This part fixes the middle of an upright 3 mm side plate to the flat base of an aircraft's camera mount. Take the base's top and the side plate's inner face as datum. One M4 screw comes through the side plate 5 mm above the base and reaches 7.8 mm inboard; two M3 screws come up through the base 4.5 mm inboard, 13 mm apart and centred on the M4, and reach 5 mm high. A soft damper ring begins 10 mm inboard and must not be touched. The joint carries up to 14 N at 2.4 g, under constant vibration, and crews take it apart on location. 1,000 a year.

Three screws meet here from two directions, so a tapped block saves the crew from holding nuts. Milled 6061-T6 holds threads through repeated dismantling; the cross hole is tapped in a jig.

It is 9 mm deep, which takes the M4's 7.8 mm without the tip coming through and stays 1 mm clear of the damper ring. At 20 mm long it leaves 2 mm of metal outside each M3 hole. The 10 mm height puts the M4 at mid-height.

The M3 holes run right through, so they tap easily, and pass the M4 with 3 mm of metal between. The 14 N load is trivial beside the screws' own clamping force. Vibration could still work them loose, so all three are set with medium-strength threadlocker, renewed each time the crew takes the joint apart. What matters is the broad flat face against the side plate, which keeps it upright. The vertical corners are rounded to 2 mm.

The part in CadQuery (millimetres):

```python
"""Cheek block. z = 0 is the base's top; the side plate's inner face lies at x = 4.5."""

import cadquery as cq

BELLY, BOTTOM_T, GAP, PLATE_T = 62, 4, 35, 3
FLOOR = BELLY + BOTTOM_T
CEILING = FLOOR + GAP
DECK = CEILING + PLATE_T
BUSH_H = 6
BASE_Z = DECK + BUSH_H
BASE_TOP = BASE_Z + PLATE_T
CHEEK_FIX = (25, 118)
CHEEK_BLOCK, CHEEK_BLOCK_PITCH = (9, 20, 10), 13

block = (
    cq.Workplane("XY")
    .box(*CHEEK_BLOCK, centered=(True, True, False))
    .edges("|Z")
    .fillet(2)
    .faces(">Z")
    .workplane(origin=(0, 0, 0))
    .pushPoints([(0, -CHEEK_BLOCK_PITCH / 2), (0, CHEEK_BLOCK_PITCH / 2)])
    .hole(3)
)
cross_hole = (
    cq.Workplane("YZ", origin=(0, 0, CHEEK_FIX[1] - BASE_TOP))
    .circle(4 / 2)
    .extrude(CHEEK_BLOCK[0], both=True)
)

result = block.cut(cross_hole)
```
